The lower edge of a humanoid robot's trunk cover has to hide the waist joint and still let it turn. Datum: middle of the waist flange, x forward, y left, z up. The part turns with the trunk, 45° each way.

- Waist plate: its underside lies at z 0 and it is 9 mm thick. M3 clearance holes at (x −22 and 36, y ±104) take screws from above. Eight M4 screw heads, 7 mm wide and 4 high, stand under it at (x ±14 and ±40, y ±96).
- Chest and back shells: their lower edge is at z 6.5, 236 mm wide and 198 deep.
- Below, standing still: a drum of 87 mm radius round the waist axis, from z −3.5 to −65, over a block that stays within that radius; and a rear housing that rises to z −36.
- Over each hip: a round can, 57 mm in radius at y ±90, with its top at z −104 when the leg is upright. It rolls with the leg, up to 20° inward and 40° outward. The controller narrows the joints' ranges where a leg would meet the trunk.
- Seen from the front, the gap above the hips should be covered.
- It fits from below, on the bench, before the trunk is set on the waist. 50 a year.

The parts below set the hem. At the back the housing rises to −36, so the shell ends at −33. In front only the hip cans limit it, and an apron falls to −101, which passes 3 mm over them when the waist turns above upright legs. With the waist at 45° and a leg rolled 40° outward, the can would reach more than 10 mm into the apron, so the controller must narrow the waist's turn when a leg is rolled. The lower part bevels inward, so it closes on the hips without a hanging edge.

I keep it a closed band. A seam would weaken a wall of only 2.5 mm and would show. The price is that the band comes off only when the trunk is lifted from the waist. Printed in tough resin, the ring comes out in one piece and is painted.

Four bosses, 10 mm wide and 14 deep, grow from the flanks and meet the plate's underside. The front two pass the nearest M4 heads by 0.4 mm, so they must not grow wider. Each has a seat for a bonded brass insert, since these screws come out again at service. The top edge stops at 5.9, which leaves a 0.6 mm seam under the chest. A slot 44 mm long and 4 high lies across the apron.

CAD program (build123d, mm):

```python
"""Belly shell. A closed band, whose bevelled hem falls to a broad apron."""

import math
from functools import cache
from build123d import *

X, Y, Z = Vector(1, 0, 0), Vector(0, 1, 0), Vector(0, 0, 1)
CLEAR = {2: 2.4, 3: 3.4, 4: 4.5, 5: 5.5, 6: 6.6}
WALL = 2.5
INSERT = 4
INSERT_LENGTH = 6
TORSO_ROWS = [
    (-116, -90, 102, -111, 111, 3), (-50, -91, 104, -114, 114, 3), (0, -92, 106, -118, 118, (3, 2.8)), (75, -100, 108, -129.5, 129.5, (3.1, 2.7)),
    (135, -108, 110, -138.5, 138.5, (3.2, 2.8)), (195, -113, 117, -144.5, 144.5, (3.3, 3)), (245, -110, 106, -145, 145, 3.4),
    (285, -96, 88, -145, 145, 3.5), (310, -77, 67, -142, 142, 3.3),
    (324, -66, 57, -126, 126, 2.8), (333, -60, 52, -96, 96, 2.4), (344, -57, 49, -64, 64, 2.2), (358, -56, 48, -49, 49, 2.2),
]
BELLY_SEAM_Z = 6.5
HEM_CREASE = (-86, -84, -75, -56, -41, -35, -32, -29, -26, -29, -40, -42, -42)  # below it the belly's hem turns inward: heights at even steps from front to back
HEM_SLOPE = 0.6
BELLY_SCREWS = [(x, y) for x in (-22, 36) for y in (-104, 104)]
APRON_SLOT = [(-20, -93, 2), (20, -93, 2)]


def polar(radius, degrees):
    return radius * math.cos(math.radians(degrees)), radius * math.sin(math.radians(degrees))


def spot(at, way, toward=None):
    """A place whose z points along way, and whose -y points toward."""
    return (Plane(at, z_dir=way) if toward is None else Plane(at, x_dir=way.cross(toward), z_dir=way)).location


def anticlockwise(corners):
    area = sum(a[0] * b[1] - a[1] * b[0] for a, b in zip(corners, [*corners[1:], corners[0]]))
    return list(corners) if area >= 0 else list(corners)[::-1]


def outline(corners):
    """The face inside a belt laid round corners (u, v) and circles (u, v, radius); a negative radius is a hollow."""
    circles = [(Vector(c[0], c[1]), c[2] if len(c) > 2 else 0) for c in anticlockwise(corners)]
    if len(circles) == 1:
        return Face(Wire([Edge.make_circle(circles[0][1], Plane(circles[0][0]))]))
    runs, edges = [], []
    for (a, ra), (b, rb) in zip(circles, circles[1:] + circles[:1]):
        out = (b - a).normalized().rotate(Axis.Z, -math.degrees(math.acos((ra - rb) / (b - a).length)))
        runs.append((a + out * ra, b + out * rb))
    for (start, end), (following, _) in zip(runs, runs[1:] + runs[:1]):
        edges.append(Edge.make_line(start, end))
        if (following - end).length > 1e-6:
            edges.append(Edge.make_tangent_arc(end, end - start, following))
    return Face(Wire(edges))


def filleted(points, radius=0):
    """The corners of a polygon, rounded; a third number is a corner's own radius."""
    points, corners = anticlockwise(points), []
    for k, point in enumerate(points):
        before, here, after = (Vector(*p[:2]) for p in (points[k - 1], point, points[(k + 1) % len(points)]))
        r, a, b = point[2] if len(point) > 2 else radius, (before - here).normalized(), (after - here).normalized()
        centre = here + (a + b) * (r / abs(a.cross(b).Z))
        corners.append((centre.X, centre.Y, math.copysign(r, b.cross(a).Z)))
    return corners


def prism(axis, start, end, corners):
    """An outline in (y, z), (x, z) or (x, y), extruded along "x", "y" or "z"."""
    plane, way = {"x": (Plane.YZ, X), "y": (Plane.XZ, Y), "z": (Plane.XY, Z)}[axis]
    return Solid.extrude(Pos(way * start) * (plane * outline(corners)), way * (end - start))


def pocket(axis, start, end, corners):
    add(prism(axis, start, end, corners), mode=Mode.SUBTRACT)


def trim(axis, start, end, corners):
    add(prism(axis, start, end, corners), mode=Mode.INTERSECT)


def posts(diameter, height, spots, mode=Mode.ADD):
    with Locations(*spots):
        Cylinder(diameter / 2, height, align=(Align.CENTER, Align.CENTER, Align.MIN), mode=mode)


def eased(rows, count):
    """Rows at even steps, on curves that pass through the given ones and never overshoot them."""
    steps = [math.hypot(*sorted(abs(v - u) for u, v in zip(a[:6], b[:6]))[-3:]) for a, b in zip(rows, rows[1:])]
    rates = [[(v - u) / h for u, v in zip(a, b)] for a, b, h in zip(rows, rows[1:], steps)]
    slopes = [rates[0], *([2 * p * q / (p + q) if p * q > 0 else 0 for p, q in zip(a, b)] for a, b in zip(rates, rates[1:])), rates[-1]]
    out = []
    for i in range(count):
        s, k = i * sum(steps) / (count - 1), 0
        while k < len(steps) - 1 and s > steps[k]:
            s, k = s - steps[k], k + 1
        t, h = s / steps[k], steps[k]
        out.append([(1 + 2 * t) * (1 - t) ** 2 * a + t * (1 - t) ** 2 * h * p + t * t * (3 - 2 * t) * b + t * t * (t - 1) * h * q
                    for a, b, p, q in zip(rows[k], rows[k + 1], slopes[k], slopes[k + 1])])
    return out


@cache
def lofted(rows, under):
    rows = [r if len(r) == 7 else (r[3], r[0], r[4], r[0], r[1], r[2], r[5]) for r in rows]
    rows = [(*r[:6], *(r[6] if isinstance(r[6], tuple) else (r[6], r[6]))) for r in rows]
    around, net, wires = 28, [], []
    for y0, z0, y1, z1, x0, x1, *full in eased(rows, 2 * len(rows)):
        ways = [polar(1, 225 + 360 * k / around) for k in range(around)]
        rim = [Vector(c, s) * (abs(c) ** n + abs(s) ** n) ** (-1 / n) for c, s in ways for n in [full[c > 0]]]
        net.append([Vector(x0 + x1 + (x1 - x0) * p.X, y0 + y1 + (y1 - y0) * p.Y, z0 + z1 + (z1 - z0) * p.Y) / 2 for p in rim])
    for i, loop in enumerate(net):
        square, points = (loop[7] - loop[0]).cross(loop[14] - loop[0]).normalized(), []
        for k, p in enumerate(loop):
            across, along = loop[(k + 1) % around] - loop[k - 1], net[min(i + 1, len(net) - 1)][k] - net[max(i - 1, 0)][k]
            level, normal = square.cross(across).normalized(), along.cross(across).normalized()
            lean = normal.dot(level)
            flat = i in (0, len(net) - 1) or rows[0][1] != rows[0][3]  # end sections and fanned ones stay in their planes
            points.append(p + (level / max(abs(lean), 0.5) if flat else normal * math.copysign(1, lean)) * under)
        wires.append(Wire([Edge.make_spline(points, periodic=True, parameters=list(range(around + 1)))]))
    return Solid.make_loft(wires)


def skin(rows, under=0.0):
    """The smooth solid lofted through the rows, or the one that lies so far under its surface."""
    return lofted(tuple(rows), under)


def pilots(spots, diameter=2.4, depth=11):
    """Blind holes for thread-forming screws."""
    posts(diameter, depth, spots, Mode.SUBTRACT)


def insert_seats(spots):
    """Blind holes for the brass threads that are bonded into a shell."""
    pilots(spots, INSERT + 0.1, INSERT_LENGTH)
    pilots(spots, CLEAR[3], INSERT_LENGTH + 3)


APRON_Z = -101  # just over the hip cans of upright legs, so that the waist can turn
HEM_LINE = filleted([(-130, -33), (-27, -33, 5), (-19, -48, 8), (48, -57, 70), (70, -77, 60), (83, APRON_Z, 14), (130, APRON_Z), (130, BELLY_SEAM_Z - 0.6), (-130, BELLY_SEAM_Z - 0.6)])
BELLY_SPOTS = [spot((x, y, 0), -Z) for x, y in BELLY_SCREWS]


def hem_bowl(under=0.0):
    """The funnel that bevels the belly below its crease."""
    (_, back, front, _, half, n), heights = TORSO_ROWS[1], [*HEM_CREASE, *HEM_CREASE[-2:0:-1]]
    rims = []
    for rise, level in ((16, 30), (16, None), (-30, None), (-30, -150)):
        points = []
        for k, crease in enumerate(heights):
            c, s = polar(1, 360 * k / len(heights))
            full, out = (abs(c) ** n + abs(s) ** n) ** (-1 / n), rise * HEM_SLOPE - under
            points.append(Vector((front + back) / 2 + ((front - back) / 2 + out) * c * full, (half + out) * s * full, level or crease + rise))
        behind = len(points) // 2
        rims.append(Wire([Edge.make_spline(points[behind:] + points[:behind], periodic=True, parameters=list(range(len(points) + 1)))]))
    return Solid.make_loft(rims, ruled=True)


with BuildPart() as belly:
    add(skin(TORSO_ROWS) & hem_bowl())
    with BuildPart(mode=Mode.SUBTRACT):
        add(skin(TORSO_ROWS, WALL) & hem_bowl(WALL * math.hypot(1, HEM_SLOPE)))
        for x, y in BELLY_SCREWS:
            pocket("z", -14, 0, [(x, y, 5), (x, 2 * y, 5)])
    trim("y", -200, 200, HEM_LINE)
    pocket("x", 50, 130, APRON_SLOT)
    insert_seats(BELLY_SPOTS)

result = belly.part
```
